- Drives the worm of a dividing head by hand. The heaviest cut made this way needs 2.25 N m plus bearing friction; the hand should give about 50 N at most.
- Shaft: a 20 mm shoulder (datum), then a 16 mm seat 23.5 mm long with a 5 × 5 × 18 mm key. An M6 end screw and 22 mm washer together stand 5.3 mm high.
- Behind the shoulder: two nuts, 32 mm across, reaching 14 mm back. A fixed ring also starts there.
- A graduated collar, 60 mm bore and 29.7 mm wide, sits on the wheel from 13.7 mm behind the datum to 16 mm ahead. It is turned for zeroing.
- A grip 17 mm thick and a peg 12 mm thick stand opposite each other, on M6 threads 11 and 9 mm long.
- With the head upright, the table is 62 mm from the shaft's axis.
- 600 a year; chips and coolant.

The table, 62 mm from the axis, limits the rim to 120 mm across. Grip and peg stand at 51 mm, as far out as the 17 mm grip can go inside the rim. There the cut needs 2.25 / 0.051 = 44 N plus friction.

With the head upright on the bare table, the grip passes only 62 − 51 − 8.5 = 2.5 mm from it, and a hand that carries it round is jammed there. A shorter crank would need too much force: even 25 mm for the fingers leaves a crank of 62 − 25 − 8.5 = 28.5 mm, and 2.25 / 0.0285 = 79 N. So the wheel keeps its size, and the head then stands on two parallels 50 mm high. They leave 2.5 + 50 = 52.5 mm for the whole hand; parallels of 30 mm would leave 32.5 mm, which is tight for the knuckles.

The parallels lie along the table's slot, one on each side of the bolts, and end short of the wheel. The bolts must be 50 mm longer, and the head's keys don't reach the slot, so the head is set true with a dial indicator. Where the cutter reaches so far, the head can stand on the table itself instead, with the wheel past the table's end. The head's instructions must give both ways and warn of the 2.5 mm gap before the wheel is made; the gap stays a danger to anyone who passes over them.

The wheel is sand cast in iron. Cut from 120 mm bar, about 60% of the metal would become chips. It is then turned on both sides, chromed, and painted in its dish.

The 59.9 mm hub carries the collar and stops 1 mm short of the fixed ring. A 36 mm pocket in it clears the shaft's nuts. The 16 mm bore is 24 mm long, 0.5 mm more than the shaft's seat, so the washer pulls the wheel and not the shaft's end. The keyway runs right through it and can be broached.

The rim is 16 mm thick and takes the whole 11 mm thread of the grip's screw. The dish is 8 mm deep, so the end screw lies below the face.

The model, in OpenSCAD:

```openscad
// Handwheel. z runs along the shaft toward the grip; the datum, the shaft's 20 mm shoulder, is at z = 192 (HUB_X).

$fn = 180;

SLIP = 0.1;
EDGE = 0.5;
WHEEL_EDGE = 2;
eps = 0.01;

HUB_BORE = 16;
DIAL_BORE = 36;
DIAL_X = 178;
HUB_X = 192;
RIM_X = 208;
DISH_X = 216;
WHEEL_X = 224;
HUB_D = 60;
HANDWHEEL_D = 120;
DISH_D = [72, 86];
CRANK_R = 51;  // leaves 2.5 mm under the grip with the head upright: stand it on 50 mm parallels, or the wheel past the table's end
CRANK_HOLE_D = 6;
KEY_WIDTH = 5;
KEYWAY = 2.3;

BACK_X = DIAL_X + 1;
HUB_R = (HUB_D - SLIP) / 2;
WHEEL_R = HANDWHEEL_D / 2;
BORE_R = HUB_BORE / 2;

// The outlines (r, z) from the back upward, edges broken.
HANDWHEEL = [
    [HUB_R - WHEEL_EDGE, BACK_X],
    [HUB_R, BACK_X + WHEEL_EDGE],
    [HUB_R, RIM_X],
    [WHEEL_R - WHEEL_EDGE, RIM_X],
    [WHEEL_R, RIM_X + WHEEL_EDGE],
    [WHEEL_R, WHEEL_X - WHEEL_EDGE],
    [WHEEL_R - WHEEL_EDGE, WHEEL_X]
];
HANDWHEEL_BORE = [
    [DIAL_BORE / 2 + EDGE, BACK_X],
    [DIAL_BORE / 2, BACK_X + EDGE],
    [DIAL_BORE / 2, HUB_X],
    [BORE_R + EDGE, HUB_X],
    [BORE_R, HUB_X + EDGE],
    [BORE_R, DISH_X - EDGE],
    [BORE_R + EDGE, DISH_X],
    [DISH_D[0] / 2, DISH_X],
    [DISH_D[1] / 2, WHEEL_X]
];

module turned(outside, bore) {
    rotate_extrude()
        polygon(concat(outside, [for (i = [len(bore) - 1 : -1 : 0]) bore[i]]));
}

module keyway() {
    translate([0, -KEY_WIDTH / 2, HUB_X - eps])
        cube([BORE_R + KEYWAY, KEY_WIDTH, DISH_X - HUB_X + 2 * eps]);
}

module crank_holes() {
    for (y = [-CRANK_R, CRANK_R])
        translate([0, y, RIM_X - eps])
            cylinder(d = CRANK_HOLE_D, h = WHEEL_X - RIM_X + 2 * eps);
}

difference() {
    turned(HANDWHEEL, HANDWHEEL_BORE);
    keyway();
    crank_holes();
}
```
